This small tube joins a printer's hot block to its cooled sink and guides 1.75 mm filament from one to the other. Measure from its lower, hot end.

The block is at up to 275 °C. It has an M6 thread and its top face is at 5 mm. The nozzle, with a 2 mm bore, is tightened from below against the tube's end, and that joint must seal molten plastic. The sink, which can be near 75 °C, starts at 7.5 mm. Its hole is M7 x 1, tapped 10 deep, then 6 mm in diameter to a flat floor 12 deep. From there a 4 mm tube with a 2 mm bore brings the filament.

Filament is pushed with up to 27 N. No more than about 4 W may reach the sink. We use 1,500 a year.

Only 2.5 mm separates 275 °C from the sink, so the neck's section and material decide the heat flow. I turn the part from 303 stainless, at about 0.016 W/mm K. A neck of 2.8 mm over a 2 mm bore has 3.0 mm² of metal and passes 0.016 × 3.0 / 2.5 × 200 = 3.8 W. Aluminium would pass about ten times that.

The filament's push puts 27 / 3.0 = 9 MPa on the neck. A sideways knock on the nozzle is the greater danger with a 0.4 mm wall.

The hot end is M6 for 5 mm and ends flat, as the nozzle's seat. The cold end is M7 for 8.5 mm, then a plain 5.7 mm nose that jams on the hole's floor and locks the thread. With the smaller thread at the hot end, both are cut from that side. The bore is reamed, with a 3.2 mm mouth at 60° to catch the filament.

The part in CadQuery (millimetres):

```python
"""Heat break. Its hot end, M6, lies on z = 0."""

import cadquery as cq

SINK_TAP_DEPTH = (6.5, 10)
TAP_RUN_OUT = 2
BREAK_COLD, BREAK_NECK, BREAK_HOT, BREAK_NECK_D, MELT_BORE = 8.5, 2.5, 5, 2.8, 2
BREAK_THREAD, BREAK_MOUTH, BREAK_MOUTH_ANGLE = 7, 3.2, 60  # M7 x 1 at the cold end, and the filament's lead-in
BREAK_NOSE_D, BREAK_SEAT = 5.7, SINK_TAP_DEPTH[1] + TAP_RUN_OUT  # its nose jams on the floor of the sink's hole

tube = (
    cq.Workplane("XY")
    .circle(6 / 2)
    .extrude(BREAK_HOT)
    .faces(">Z")
    .workplane()
    .circle(BREAK_NECK_D / 2)
    .extrude(BREAK_NECK)
    .faces(">Z")
    .workplane()
    .circle(BREAK_THREAD / 2)
    .extrude(BREAK_COLD)
    .faces(">Z")
    .workplane()
    .circle(BREAK_NOSE_D / 2)
    .extrude(BREAK_SEAT - BREAK_COLD)
    .faces(">Z")
    .workplane()
    .cskHole(MELT_BORE, BREAK_MOUTH, BREAK_MOUTH_ANGLE)  # reamed
)

result = tube
```
